Two steel pins fix where each 20 kg side base of a gantry stage stands on its granite slab, and this part holds one such pin in the stone. Measured from the slab's top, the hole in the granite is 14.2 mm in diameter and 28.5 mm deep, and the part is bonded in with epoxy, its top 0.5 mm below the surface so that the base bears on stone alone. The pin is 6 mm m6, 20 mm long, and must stand 6.5 mm above the stone, upright and without play. Screws elsewhere carry the working loads; the pin feels only the push of the base as it is lowered and turned into line. The hall is dry, and 120 are needed a year.

The pin needs a metal seat, since a reamed hole in granite would chip. I turn the part from 303 stainless, which cuts freely and won't rust under the base. It is 14 mm in diameter and 28 mm long, leaving 0.1 mm of epoxy all round.

The pin has 20 mm of length and stands 7 mm out of the part, so its seat is 13 mm deep. I ream it to 5.98 mm: an m6 pin is at least 6.004, so it presses in with 0.024 mm or more. A 0.5 mm lead-in starts it straight. The drilled hole goes on to 20 mm, to give the reamer room, and the last 8 mm stay solid, so no epoxy gets in from below.

Two grooves, 2 mm wide and 1 mm deep, key the part to the epoxy. The upper one leaves 3 mm of wall round the pin.

The model, in FreeCAD:

```python
"""Dowel insert. Its top is at z = 0, which lies 0.5 below the slab's top; z points up."""

import FreeCAD as App
import Part
from FreeCAD import Vector

DOWEL_L = 20
DOWEL_OUT = 7
LEAD_IN = 0.5
DOWEL_TIGHT = 5.98
INSERT_D = 14
INSERT_L = 28
INSERT_GROOVES = (10, 18)
GROOVE_W, GROOVE_DEEP = 2, 1  # keys for the epoxy
DOWEL_SEAT, DOWEL_PILOT = DOWEL_L - DOWEL_OUT, 20  # depths of the pin's seat and of the drilled hole; a template holds the pin in place within 0.05 while the epoxy sets


def drilled(shape, d, deep):
    return shape.cut(Part.makeCylinder(d / 2, deep, Vector(0, 0, -deep)))


def reamed(shape, d, deep, pilot=None):
    if pilot:
        shape = drilled(shape, round(d - 0.2, 1), pilot)
    shape = drilled(shape, d, deep)
    return shape.cut(Part.makeCone(d / 2, d / 2 + LEAD_IN, LEAD_IN, Vector(0, 0, -LEAD_IN)))


def insert_blank(d, length, grooves):
    body = Part.makeCylinder(d / 2, length, Vector(0, 0, -length))
    top = max(body.Edges, key=lambda e: e.CenterOfMass.z)
    body = body.makeChamfer(LEAD_IN, [top])
    for z in grooves:
        base = Vector(0, 0, -z)
        ring = Part.makeCylinder(d / 2 + 1, GROOVE_W, base).cut(
            Part.makeCylinder(d / 2 - GROOVE_DEEP, GROOVE_W, base)
        )
        body = body.cut(ring)
    return body


blank = insert_blank(INSERT_D, INSERT_L, INSERT_GROOVES)

result = reamed(blank, DOWEL_TIGHT, DOWEL_SEAT, DOWEL_PILOT)
Part.show(result)
```
